- Holds a teat cup, a 44 mm steel tube, from one side. An equal jaw faces it, and one design should serve both sides.
- Datum: the cup's axis and the gripper finger's middle height.
- Finger: steel, 10 mm high, its flat outer face 21 mm from the centre line, ending 26 mm behind the cup's axis. Two M3 threads in that face, 32 and 44 mm behind.
- The finger turns about a pin 62 mm behind and 18 mm beside the axis, and opens 8°. The cup then leaves straight ahead.
- Lining: 3 mm rubber between jaw and cup, squeezed by 0.3 mm.
- Above: a plate at 12 mm. Below: the cup's collar at -24 mm.
- Grip: 39 N.
- Milk, dung, washing; 4 a year.

For four pieces a year a mould makes no sense. The jaw is a flat outline milled from ABS plate, which is light and stands washing. At 15 mm high and the same above and below its middle, it turns over to serve the other side.

The inner curve has a radius of 24.7 mm: the cup's 22, less 0.3 of squeeze, plus the 3 mm lining. It wraps 42° each way. That steadies the cup, yet at 8° open the tip has moved out 11 mm and the cup passes the lining with about 5 mm to spare.

The shank is 10 mm thick and lies on the finger's outer face. Two M3 heads sink 3.5 mm into it, with 6.5 mm of ABS left under them. The front screw's section is the weakest: 39 N x 32 mm = 1.2 N m, about 8 MPa, against some 40 for ABS. Round the cup the wall is 6.3 mm at its thinnest.

The model, in CadQuery:

```python
"""Jaw, on the +x side. The origin lies 160 mm behind the cup's axis, at the finger's middle height; y points ahead, z up."""

import math
import cadquery as cq

CLEAR = {3: 3.4, 4: 4.5, 5: 5.5, 6: 6.6, 8: 9, 10: 11}
CUP_Y = 160
FINGER_X = 18
FINGER_W = 6
FINGER_END = 134
JAW_H, JAW_T, JAW_START, JAW_WRAP, JAW_SCREWS = 15, 9, 110, 42, (116, 128)
JAW_PAD_T = 3
JAW_PAD_PRESS = 0.3
SHELL_D = 44


def polar(radius, degrees):
    return radius * math.cos(math.radians(degrees)), radius * math.sin(math.radians(degrees))


JAW_X, JAW_PAD_R = FINGER_X + FINGER_W / 2, SHELL_D / 2 - JAW_PAD_PRESS


def jaw_outline():
    inner, outer = JAW_PAD_R + JAW_PAD_T, SHELL_D / 2 + JAW_T
    on_cup = lambda r, a: (polar(r, a)[0], CUP_Y + polar(r, a)[1])
    return (
        cq.Workplane("XY")
        .moveTo(*on_cup(inner, -JAW_WRAP))
        .lineTo(JAW_X, FINGER_END + 2)
        .lineTo(JAW_X, JAW_START)
        .lineTo(outer, JAW_START)
        .lineTo(outer, CUP_Y)
        .threePointArc(on_cup(outer, JAW_WRAP / 2), on_cup(outer, JAW_WRAP))
        .lineTo(*on_cup(inner, JAW_WRAP))
        .threePointArc(on_cup(inner, 0), on_cup(inner, -JAW_WRAP))
        .close()
    )


JAW_SCREW_BORE, JAW_SCREW_SINK = 6, 3.5

jaw = (
    jaw_outline()
    .extrude(JAW_H / 2, both=True)
    .copyWorkplane(cq.Workplane("YZ", origin=(SHELL_D / 2 + JAW_T, 0, 0)))
    .pushPoints([(y, 0) for y in JAW_SCREWS])
    .cboreHole(CLEAR[3], JAW_SCREW_BORE, JAW_SCREW_SINK)
)

result = jaw
```
